The body of a cable gland leads a 22 to 32 mm cable through a wall and, as a cap is screwed down, must close a rubber ring (40.9 mm outside, 32.5 inside, 19.5 high) onto it. Outward from the body's face on the wall gasket, the ring stands and seals at 18 mm; the cap's end is at 16 mm when loose and must stop at 8 mm. The cap has a 48 x 3 trapezoidal thread, 45 mm inside, and a 52 degree ramp that narrows from 44.8 mm, 21.4 mm from its end, to a 33 mm opening. Inward, an M40 x 1.5 thread carries the gasket (1.6 mm squeezed, beads at 44 and 46.5 mm), up to 6 mm of wall and a 6.5 mm locknut; 50 mm spanner, 13 N m, 90 N cable pull, -20 to 80 °C, oil mist, 200,000 a year.

Something must turn the cap's travel into an inward squeeze, so the body ends in 20 fingers that the ramp bends. They strain about 6% at their 1.2 mm roots, which conditioned PA6 stands. The slots widen to 2.2 mm so that the closed fingers do not touch.

The ring's seat is unbroken and lies 3.5 mm below the slots, so water from the slots must pass under pressed rubber. The shank is 15 mm long, for 1.6 + 6 + 6.5 = 14.1 mm of stack. An 8 mm flange takes the spanner and stops the cap.

It is injection moulded, with two side slides for the outside threads and the fingers' backs. The neck would be over 5 mm thick, so six pockets, 14.5 mm deep, core it outside the seat ring. Six more under the flange's corners start outside a 49 mm land and leave the gasket's beads a whole face. The bore tapers from 33.7 to 33 mm for the core's pull.

The part in CadQuery (millimetres):

```python
"""Body; z = 0 is the end of the shank, z points outward, and the face on the wall gasket is at z = 15."""

from math import cos, radians, sin, tan
import cadquery as cq

DRAFT, POCKET_DRAFT = 0.5, 1
HEX_AF, HEX_AC = 50, 54.5
CORNER_R = 1.5  # blend between a flat and its blunted corner
ENTRY_D = 40
ENTRY_CHAMFER = 0.8
THREAD_D = 48
THREAD_PITCH = 3
THREAD_FLANK = 15
CREST_D, CREST_W, RIDGE_H = 47.6, 0.9, 1.8  # play in the cap: 0.2 over the crest, 0.3 between the flanks
RIDGE_LIFT, RIDGE_START, RIDGE_TURNS = 1.2, 45, 3  # it starts at this height over the flange, and at this angle
RUNOUT_L, RUNOUT_ANGLE = 5, 25
SHANK_L, FLANGE_H, FLANGE_R = 15, 8, 0.4
LAND_D = 49  # the flange's underside is unbroken from the shank out to here, for the gasket
CORNER_POCKET_W, CORNER_POCKET_ARC, CORNER_POCKET_DEPTH = 1.1, 18, 4.5  # coring outside that land
CORNER_POCKET_D = LAND_D + CORNER_POCKET_W
NECK_D, NECK_L = 44.5, 13  # the crests of the cap clear the neck by 0.25
BORE_D, SEAT_BORE_D = 33.7, 33  # smooth tapered bore
SEAT_DEPTH, SEAT_R = 3, 0.3  # unbroken ring inside the neck, on which the sleeve stands and seals
NECK_POCKET_D, NECK_POCKET_W, NECK_POCKET_ARC, NECK_POCKET_DEPTH = 39.4, 1.5, 50, 14.5  # coring outside that ring
CROWN_D, CROWN_BORE_D, COLLAR_H, FINGER_L = 43.4, 41, 0.5, 16.5  # sizes under the cap
NOSE_D, NOSE_L, TIP_D, TIP_R = 44.2, 2, 42.9, 0.4  # the fingers are thickest where the cap bears, then taper
FINGERS = 20
SLOT_R, SLOT_TIP_W, SLOT_SKEW = 0.5, 2.2, -25  # round-bottomed, and still open at the cap's stop
NECK_Z = SHANK_L + FLANGE_H
CROWN_Z = NECK_Z + NECK_L
SEAT_Z = CROWN_Z - SEAT_DEPTH
ROOT_R, ROOT_Z = (CROWN_D + CROWN_BORE_D) / 4, CROWN_Z + COLLAR_H
TIP_Z = ROOT_Z + FINGER_L
NOSE_Z = TIP_Z - NOSE_L
CAP_Z = 31


def slope(angle):
    return tan(radians(angle))


def hexagon(across_flats, across_corners, height):
    """Spanner hexagon with blunted corners, two of them on the x axis."""
    blunting = cq.Workplane().circle(across_corners / 2).extrude(height).rotate((0, 0, 0), (0, 0, 1), 30)
    return (
        cq.Workplane()
        .polygon(6, across_flats / cos(radians(30)))
        .extrude(height)
        .intersect(blunting)
        .edges("|Z")
        .fillet(CORNER_R)
    )


def pockets(z, circle_d, width, arc, depth, draft):
    """Six curved pockets against sink, one at each corner of a hexagon."""
    inner, outer = (circle_d - width) / 2, (circle_d + width) / 2
    c, s = cos(radians(arc / 2)), sin(radians(arc / 2))
    pocket = (
        cq.Workplane(origin=(0, 0, z))
        .moveTo(outer * c, -outer * s)
        .threePointArc((outer, 0), (outer * c, outer * s))
        .tangentArcPoint((inner * c, inner * s), relative=False)
        .threePointArc((inner, 0), (inner * c, -inner * s))
        .tangentArcPoint((outer * c, -outer * s), relative=False)
        .close()
        .extrude(depth, taper=draft)
        .val()
    )
    return cq.Workplane().polarArray(0, 0, 360, 6).eachpoint(lambda loc: pocket.moved(loc), True)


def slot():
    """The gap between two fingers, along the x axis; z = 0 is its round bottom."""
    return (
        cq.Workplane("YZ")
        .moveTo(-SLOT_R, SLOT_R)
        .threePointArc((0, 0), (SLOT_R, SLOT_R))
        .lineTo(SLOT_TIP_W / 2, FINGER_L)
        .lineTo(-SLOT_TIP_W / 2, FINGER_L)
        .close()
        .extrude(NOSE_D - CROWN_BORE_D, both=True)
    )


def thread_ridge():
    """The bare turns of the cap thread, and the run-out with which they start from the neck."""
    crest_r, root_w = CREST_D / 2, CREST_W + 2 * RIDGE_H * slope(THREAD_FLANK)
    section = (
        cq.Workplane("XZ")
        .polyline([(crest_r - RIDGE_H, -root_w / 2), (crest_r, -CREST_W / 2),
                   (crest_r, CREST_W / 2), (crest_r - RIDGE_H, root_w / 2)])
        .close()
    )
    path = cq.Wire.makeHelix(THREAD_PITCH, THREAD_PITCH / 4, crest_r)
    quarter = section.sweep(path, isFrenet=True).val()
    direction = cq.Vector(-sin(radians(RUNOUT_ANGLE)), -cos(radians(RUNOUT_ANGLE)), 0)
    runout = cq.Solid.extrudeLinear(section.val(), [], direction * RUNOUT_L)
    start = cq.Location((0, 0, NECK_Z + RIDGE_LIFT), (0, 0, 1), RIDGE_START)
    quarters = [
        quarter.moved(start * cq.Location((0, 0, i * THREAD_PITCH / 4), (0, 0, 1), 90 * i))
        for i in range(4 * RIDGE_TURNS)
    ]
    return cq.Workplane().newObject([runout.moved(start), *quarters])


flank_h = (THREAD_D - NECK_D) / 2 * slope(THREAD_FLANK)
flare = (TIP_Z - SEAT_Z) * slope(DRAFT)

# flange, cored out under its corners
flange = (
    hexagon(HEX_AF, HEX_AC, FLANGE_H)
    .faces(">Z")
    .edges()
    .fillet(FLANGE_R)
    .translate((0, 0, SHANK_L))
    .cut(pockets(SHANK_L, CORNER_POCKET_D, CORNER_POCKET_W, CORNER_POCKET_ARC, CORNER_POCKET_DEPTH, POCKET_DRAFT))
)

# shank
shank = cq.Workplane().circle(ENTRY_D / 2).extrude(SHANK_L).faces("<Z").edges().chamfer(ENTRY_CHAMFER)

# neck with the cap thread and its lead-in, and the crown
outside = (
    cq.Workplane("XZ")
    .polyline([(0, NECK_Z), (NECK_D / 2, NECK_Z), (NECK_D / 2, CAP_Z - flank_h), (THREAD_D / 2, CAP_Z),
               (THREAD_D / 2, CROWN_Z - flank_h), (NECK_D / 2, CROWN_Z), (CROWN_D / 2, CROWN_Z),
               (NOSE_D / 2, NOSE_Z), (TIP_D / 2, TIP_Z), (0, TIP_Z)])
    .close()
    .revolve()
    .faces(">Z")
    .edges()
    .fillet(TIP_R)
)
body = flange.union(shank).union(outside).union(thread_ridge())

# bore, seat and the coring of the neck
hollow = (
    cq.Workplane("XZ")
    .polyline([(0, 0), (BORE_D / 2, 0), (SEAT_BORE_D / 2, SEAT_Z), (CROWN_BORE_D / 2, SEAT_Z),
               (CROWN_BORE_D / 2 + flare, TIP_Z), (0, TIP_Z)])
    .close()
    .revolve()
    .edges(cq.selectors.RadiusNthSelector(0))
    .fillet(SEAT_R)
)
body = body.cut(hollow).cut(
    pockets(SEAT_Z, NECK_POCKET_D, NECK_POCKET_W, NECK_POCKET_ARC, -NECK_POCKET_DEPTH, DRAFT)
)

# fingers
one_slot = slot().rotate((0, 0, 0), (0, 0, 1), SLOT_SKEW).val()
slots = (
    cq.Workplane(origin=(0, 0, ROOT_Z))
    .polarArray(ROOT_R, 180 / FINGERS, 360, FINGERS)
    .eachpoint(lambda loc: one_slot.moved(loc), True)
)
result = body.cut(slots)
```
